A robot's upper arm is a painted tube of 76 mm outside diameter that butts against a casting of the same diameter at each end. At each end a notch for a locating dowel breaks through the tube's wall and runs 4.5 mm in from the edge. Countersunk screw heads begin 5.2 mm from the edge and must stay free. The notch and the edge need a soft cover that keeps out oil and dirt, stays put while the arm moves, and can be taken off by hand. Two go on each arm, 400 a year.

An elastic band needs no fastening, so I make a plain rubber ring. It goes on before the tube is joined to the castings, and waits on the tube behind the screw holes. Once the screws are in, it is rolled over the joint until its edge lies just clear of their heads. On the built arm it rolls aside by hand, which bares the joint and the notch, but a closed ring comes off whole only with the tube out of the arm. A worn one is therefore cut off, and the new one is slit, laid round the joint, drawn closed and joined with cyanoacrylate. NBR withstands massage oil. The ring is cut from extruded tube, which gives the right section at once and needs no mould.

On the tube the width has little freedom: it must pass the notch's 4.5 mm and stop before the screw heads at 5.2 mm. I take 5 mm there. But a ring of only that width ends right at the joint and laps nothing of the casting, so oil can creep in there and reach the notch. The ring is therefore 8 mm wide, and lies with 5 mm on the tube and 3 mm on the casting.

The bore is 73 mm, so on the 76 mm tube it is stretched by 4.1 %, which is still easy to roll on. A 75 mm bore gives a stretch of 1.3 %. That is too little for extruded tube, whose bore can come out more than 1 mm over size at this diameter: such a ring sits loose. With the 73 mm bore the ring keeps 1.3 % even when it is 2 mm over size. With a 1.5 mm wall the ring stands proud as a low bead, which a fingernail can lift. The edges stay square as cut.

The part in FreeCAD (millimetres):

```python
"""Upper arm seam ring."""

import FreeCAD as App
import Part
from FreeCAD import Vector

UPPER_TUBE_D = 76
TUBE_RING_W, TUBE_RING_T, TUBE_RING_GRIP = 8, 1.5, 1.5  # the rings that are stretched over the tubes' joints and notches: 5 on the tube, 3 on the casting


def tube_ring_radii(d):
    return d / 2 - TUBE_RING_GRIP, d / 2 - TUBE_RING_GRIP + TUBE_RING_T


inner, outer = tube_ring_radii(UPPER_TUBE_D)

result = Part.makeCylinder(outer, TUBE_RING_W).cut(Part.makeCylinder(inner, TUBE_RING_W))
Part.show(result)
```
